This is the fixed half of a rotor drive on a fishing drone. The motor runs wet, in salt water. Heights are from the face that sits on the pod floor, upward along the rotor axis.
- Pod floor: plastic, 3 mm thick, in a 47 mm cup, with four 5.2 mm holes on a 25 mm circle, at 45 degrees to the phase wires. M3 x 10 screws come up through a 2 mm metal plate beneath it. The joint must not loosen as the plastic creeps. An O-ring sunk in the floor round each hole, in a seat 7.6 mm across, seals against the part's underside. A drain groove 1.6 mm wide and 0.8 deep crosses the floor under the axis, square to the line from the axis to the phase wires, and runs out through the cup's wall.
- Phase wires: a rubber nipple 14 x 5.6 mm, centred 17 mm from the axis, long side tangential. It stands on a gasket, sunk in the pod floor, that seals against the part's underside.
- Two bearings, 6 x 13 x 5 mm, with their outer faces at 3.0 and 29.5. A clip 8.4 mm across, or about 12 over its lugs, turns under the lower one.
- Stator: 17 mm bore, stack from 20 to 33, winding down to 17.2.
- Turning ring, 43 mm inside and 46 outside, from 18.5 up.
- Loads: 26 N upward, 0.55 N m.
- 12,000 a year.

Nearly everything here is round about one axis, so I turn it from 6061-T6 bar, mill the rest and anodise it against salt. Both bearing seats are bored in one chucking, which keeps them in line. They are 12.99 mm for a light press. The rotor's clip pulls the lower bearing up against a shoulder, so thrust goes straight into metal.

Four 5 mm spigots, 3.1 mm long, pass through the pod floor to the metal plate, so that the screws clamp aluminium on aluminium and creep can't slacken them. They are 0.1 mm longer than the floor is thick: at 3 mm, a floor moulded 0.05 mm over size would keep the plate off them and take the clamp itself. The seals take up the small gap under the base; I ask the pod's designer to make their seats 0.1 mm shallower, so that the gap costs them no squeeze. The threads are blind and leave about 0.9 mm of the 8 mm floor, so no water follows a screw.

The stem steps from 20 to 17 mm at height 20, where the stator sits. A 1.5 mm skirt shields the winding and stops at 18, half a millimetre under the turning ring. Two 2.5 mm holes drain the floor, and a milled slot takes the nipple.

CAD program (build123d, mm):

```python
"""Motor base."""

import math
from build123d import *

ON_BASE = (Align.CENTER, Align.CENTER, Align.MIN)
CUP_PLATE = 3
DRAIN_R = 18.5
DRAIN_D = 2.5
MOTOR_D = 46
BASE_HIGH = 18
BASE_GROOVES = (7.5, 10, 12.5, 15)
FINE_GROOVE, EDGE = (0.7, 0.3), 0.4
BASE_FLOOR, SKIRT_BORE, STEM_D, STEM_FOOT_D, STEM_TOP, STEM_BORE, CLIP_ROOM = 8, 43, 17, 20, 29.5, 11.5, (14, 3)
BEARING = (6, 13, 5)
BEARING_SEAT = 12.99
STATOR_FROM = 20
MOTOR_PCD, MOTOR_SCREW, MOTOR_CORE, MOTOR_TAPPED, MOTOR_DRILLED = 25, 3, 2.5, 5.8, 6.6  # four blind M3 on a 25 circle
SPIGOT_D, SPIGOT_HIGH = 5, CUP_PLATE + 0.1  # longer than the pod floor is thick, so that the screws clamp the plate on them
WIRE_R = 17
NIPPLE = (14, 5.6)


def sin(a):
    return math.sin(math.radians(a))


def cos(a):
    return math.cos(math.radians(a))


def tan(a):
    return math.tan(math.radians(a))


def oval(size, at=(0, 0), angle=0):
    with BuildSketch() as outline:
        with Locations(at):
            SlotOverall(*size, rotation=angle)
    return outline.face()


def turned(profile):
    """A round piece from the corners (radius, height) of its section."""
    with BuildPart() as piece:
        with BuildSketch(Plane.XZ):
            Polygon(*profile, align=None)
        revolve(axis=Axis.Z)
    return piece.part


def ring(bore, outside, z0, z1):
    return turned([(bore / 2, z0), (outside / 2, z0), (outside / 2, z1), (bore / 2, z1)])


def tapped(d, core, tapped_deep, drilled_deep, point=118):
    """A blind tapped hole, down from z = 0."""
    return turned([(0, 0), (d / 2, 0), (d / 2, -tapped_deep), (core / 2, -tapped_deep), (core / 2, -drilled_deep), (0, -drilled_deep - core / 2 / tan(point / 2))])


def circle_of(radius, angles, centre=0):
    return [(centre + radius * cos(a), radius * sin(a)) for a in angles]


MOTOR_HOLES = circle_of(MOTOR_PCD / 2, (45, 135, 225, 315))
DRAIN_HOLES = circle_of(DRAIN_R, (90, 270))


def wire_slot(grow=0):
    """The gasket's nipple takes the phase wires through it, in the pod and in the motor's base."""
    return oval([v + 2 * grow for v in NIPPLE], (-WIRE_R, 0), 90)


def fine_grooves(heights):
    wide, deep = FINE_GROOVE
    return [ring(MOTOR_D - 2 * deep, MOTOR_D + 1, z, z + wide) for z in heights]


r, seat, (room_d, room) = MOTOR_D / 2, BEARING_SEAT / 2, CLIP_ROOM
with BuildPart() as base:
    with BuildSketch(Plane.XZ):
        Polygon((room_d / 2, 0), (r - EDGE, 0), (r, EDGE), (r, BASE_HIGH), (SKIRT_BORE / 2, BASE_HIGH), (SKIRT_BORE / 2, BASE_FLOOR),
                (STEM_FOOT_D / 2, BASE_FLOOR), (STEM_FOOT_D / 2, STATOR_FROM), (STEM_D / 2, STATOR_FROM), (STEM_D / 2, STEM_TOP - EDGE),
                (STEM_D / 2 - EDGE, STEM_TOP), (seat + EDGE, STEM_TOP), (seat, STEM_TOP - EDGE), (seat, STEM_TOP - BEARING[2]),
                (STEM_BORE / 2, STEM_TOP - BEARING[2]), (STEM_BORE / 2, room + BEARING[2]), (seat, room + BEARING[2]),
                (seat, room + (room_d / 2 - seat)), (room_d / 2, room), align=None)
    revolve(axis=Axis.Z)
    add(fine_grooves(BASE_GROOVES), mode=Mode.SUBTRACT)
    with Locations(*[(*p, -SPIGOT_HIGH) for p in MOTOR_HOLES]):
        Cylinder(SPIGOT_D / 2, SPIGOT_HIGH, align=ON_BASE)
        add(tapped(MOTOR_SCREW, MOTOR_CORE, SPIGOT_HIGH + MOTOR_TAPPED, SPIGOT_HIGH + MOTOR_DRILLED, 140).rotate(Axis.X, 180), mode=Mode.SUBTRACT)
    with Locations(*DRAIN_HOLES):
        Cylinder(DRAIN_D / 2, BASE_FLOOR, align=ON_BASE, mode=Mode.SUBTRACT)
    extrude(wire_slot(), amount=BASE_FLOOR, mode=Mode.SUBTRACT)

result = base.part
```
